The centre joint of a 36-inch folding wooden rule turns in a fork of two plates, and this is the one on the reading face, 20,000 a year. From the axis of a 4 mm pivot with flush 5 mm conical heads, it rubs on a disc of 12.5 mm radius, is fixed flush to a leg 19.05 mm wide whose wood begins 13 mm from the axis, and lets the other leg's plate, hollowed to 12.7 mm radius, swing 180 degrees round it. That plate must then stop against it on the line through the axis square to the leg; a 5 N push at the rule's end, 457 mm away, loads this stop, which the two sides of the fork share, and when shut the legs' wooden edges must meet before any metal does.

The stop sits about 16 mm from the axis, so it carries 5 × 457 / 16 = 143 N, or 71 N a plate. About 5.4 mm of the shoulder bears once the corners are rounded. In 0.91 mm sheet that gives 15 MPa, little for C260 brass, which also blanks and polishes well.

The plate is a disc of 12.5 mm radius, 0.2 mm inside the other plate's hollow, with a tail shaped as half an arch. The tail runs 26 mm along the seam and 40 mm along the reading edge, which spreads the rivets in the wood. Four 2 mm holes are countersunk to 2.7 mm for flush heads; three form a triangle and the fourth lies near the shoulder.

The tail's seam edge stands back 0.1 mm, so that the wood meets first. Corners have a 0.5 mm radius, because a punch cannot keep a sharp one.

CAD program (FreeCAD, mm):

```python
"""Face head plate, lying on its reading face, z = 0. The pivot's axis is at x = y = 0, the seam at y = 0 and the reading edge at +y; the fork's other plate is countersunk from the opposite side."""

import FreeCAD as App
import Part
from FreeCAD import Vector

INCH = 25.4
WIDTH = 3 / 4 * INCH
PLATE_T = 0.91                          # stock gauge of the head and hollow plates
DISC_R = 12.5
ARCH_X, ARCH_R = 26, 13.2               # crown of the arch from the shoulder, and its radius
TAIL_L, TAIL_R = 40.5, 8
CORNER_R = 0.5                          # a punch has no sharp corners
SEAM_PLAY = 0.1                         # the brass stands back from the seam, so that the wood shuts first
PIVOT_HEAD = 5
PIVOT_HOLE = 4
RIVET_HOLE, RIVET_HEAD = 2, 2.7         # a set rivet has swollen to fill its holes
RIVET_INSET = 3.5                       # from the plates' edges
RIVET_ROW = WIDTH - RIVET_INSET
TONGUE_RIVETS = [(-23.5, 5.5), (-13.5, RIVET_ROW), (-33.5, RIVET_ROW)]
HEAD_RIVETS = TONGUE_RIVETS + [(-6, RIVET_ROW)]


def upright(shapes):
    return [s for s in shapes if s.BoundBox.ZLength > PLATE_T / 2]


# Half of the arch: the outline of the plate's tail
tail = Part.makeBox(TAIL_L, WIDTH + TAIL_R, PLATE_T, Vector(-TAIL_L, 0, 0))
tail = tail.cut(Part.makeCylinder(ARCH_R, PLATE_T, Vector(-ARCH_X - ARCH_R, 0, 0)))
tip = min(upright(tail.Edges), key=lambda e: (round(e.CenterOfMass.x, 3), e.CenterOfMass.y))
tail = tail.makeFillet(TAIL_R, [tip])
tail = tail.common(
    Part.makeBox(TAIL_L, WIDTH - SEAM_PLAY, PLATE_T, Vector(-TAIL_L, SEAM_PLAY, 0))
)

# The disc is turned so that the start line of its cylinder vanishes in the tail
disc = Part.makeCylinder(DISC_R, PLATE_T)
disc.rotate(Vector(0, 0, 0), Vector(0, 0, 1), 135)
plate = tail.fuse(disc).removeSplitter()

# The sharp corners are the ends of the straight sides
sides = [f for f in upright(plate.Faces) if isinstance(f.Surface, Part.Plane)]
corners = [
    e for e in upright(plate.Edges)
    if any(e.isSame(s) for f in sides for s in f.Edges)
]
plate = plate.makeFillet(CORNER_R, corners)

# Countersunk from below, at 90 degrees
holes = [(0, 0, PIVOT_HOLE, PIVOT_HEAD)]
holes += [(x, y, RIVET_HOLE, RIVET_HEAD) for x, y in HEAD_RIVETS]
for x, y, hole, head in holes:
    plate = plate.cut(Part.makeCylinder(hole / 2, PLATE_T, Vector(x, y, 0)))
    plate = plate.cut(Part.makeCone(head / 2, 0, head / 2, Vector(x, y, 0)))

result = plate
Part.show(result)
```
